Headed pins hold the cylinders of an underwater arm to its links. Design the piece that closes a pin's plain end, so that it can't work out.

There are two pins, 19.94 and 15.94 mm, in holes of 20 and 16 mm. Both end 0.3 mm proud of the face around the hole and have an M6 thread in the end, 17 mm deep. One piece should serve both. On the thinner pin it sits in a round recess, 26 mm across and 5 mm deep, and a cheek passes 8 mm above the recess floor. Under each arm's base the thicker pin ends in a recess too, 27 mm across and 6 mm deep, and a beam covers the edge of its mouth. The cylinder's force goes across the pin, so only stray end loads arrive here.

Seawater, hard-anodised aluminium next to it, and joints that are taken apart for service. We use 120 a year.

A disc held by one countersunk screw does this with the least height. It is turned from 316, which stands the seawater and repeated dismantling.

The diameter is 25 mm. That enters the 26 mm recess and still overlaps the larger hole by 2.5 mm all round. The thickness is 5 mm: the M6 head sinks in fully, and in the recess the disc ends 0.3 mm above the surface, 2.7 mm short of the passing cheek. A cap screw's head would stand up into that gap. Under the arm's base the disc ends 0.7 mm inside the recess, clear of the beam, so it could be no thicker than 5.7 mm.

The disc clamps on the pin's end and not on the link, because the pin is 0.3 mm proud. The pin therefore keeps 0.3 mm of end float, and tightening the screw can't bind the joint. The screw hole is 6.6 mm. The screw goes in with medium-strength thread locker, renewed at each service, because the disc can rub on the link as the joint swings and would turn a dry screw loose.

CAD program (build123d, mm):

```python
"""Pin cap."""

from collections import namedtuple
from math import acos, sin, tan
from build123d import *

CLEARANCE = {3: 3.4, 4: 4.5, 5: 5.5, 6: 6.6, 8: 9, 10: 11, 12: 13.5}
Section = namedtuple("Section", "outside inside")


def face_through(bends):
    """The face whose edge runs straight from bend to bend; a bend is (start, middle of its arc or None, end)."""
    edges = []
    for (start, middle, end), (following, _, _) in zip(bends, bends[1:] + bends[:1]):
        if (end - start).length > 1e-6:
            edges.append(Edge.make_three_point_arc(start, middle, end) if middle is not None else Edge.make_line(start, end))
        if (following - end).length > 1e-6:
            edges.append(Edge.make_line(end, following))
    return Face(Wire(edges))


def bend_at(before, corner, after):
    """A corner (x, y, size): a positive size is a radius, a negative one a chamfer."""
    at, size = Vector(*corner[:2]), corner[2] if len(corner) > 2 else 0
    if not size:
        return at, None, at
    back, on = (Vector(*before[:2]) - at).normalized(), (Vector(*after[:2]) - at).normalized()
    if size < 0:
        return at - back * size, None, at - on * size
    half = acos(back.dot(on)) / 2
    return at + back * (size / tan(half)), at + (back + on).normalized() * (size / sin(half) - size), at + on * (size / tan(half))


def outline(*corners):
    return face_through([bend_at(corners[k - 1], corner, corners[(k + 1) % len(corners)]) for k, corner in enumerate(corners)])


def stepped(start, outside, inside=(), corners=None, edge=0.5):
    """The half section of a round piece from steps (diameter, up to z). Free edges get a chamfer, grooves stay sharp; corners names others by (diameter, z)."""
    chains = []
    for steps, sign in ((outside, 1), (inside or [(0, outside[-1][1])], -1)):
        chain, z0 = [], start
        for k, (d, z1) in enumerate(steps):
            for z, others in ((z0, steps[:k]), (z1, steps[k + 1:])):
                free = d and z1 - z0 > 2 * edge and all(sign * (d - other) > 2.4 * edge for other, _ in others)
                chain.append((d / 2, z, (corners or {}).get((d, z), -edge if free else 0)))
            z0 = z1
        chains.append(chain)
    return Section(*chains)


def turn(section, mode=Mode.ADD):
    revolve(Plane.XZ * outline(*section.outside, *section.inside[::-1]), Axis.Z, mode=mode)


TAIL_PIN_D = 20
FORK_OUT = 50
Pin = namedtuple("Pin", "name d grip head screw cap")
TAIL_PIN = Pin("Tail pin", TAIL_PIN_D, 2 * FORK_OUT, 25, 6, 5)


def cap_section(pin):
    return stepped(0, [(pin.head, pin.cap)], [(CLEARANCE[pin.screw], pin.cap)], {(CLEARANCE[pin.screw], pin.cap): CLEARANCE[pin.screw] / 2 - 1.12 * pin.screw, (CLEARANCE[pin.screw], 0): 0})


section = cap_section(TAIL_PIN)

with BuildPart() as part:
    turn(section)

result = part.part
```
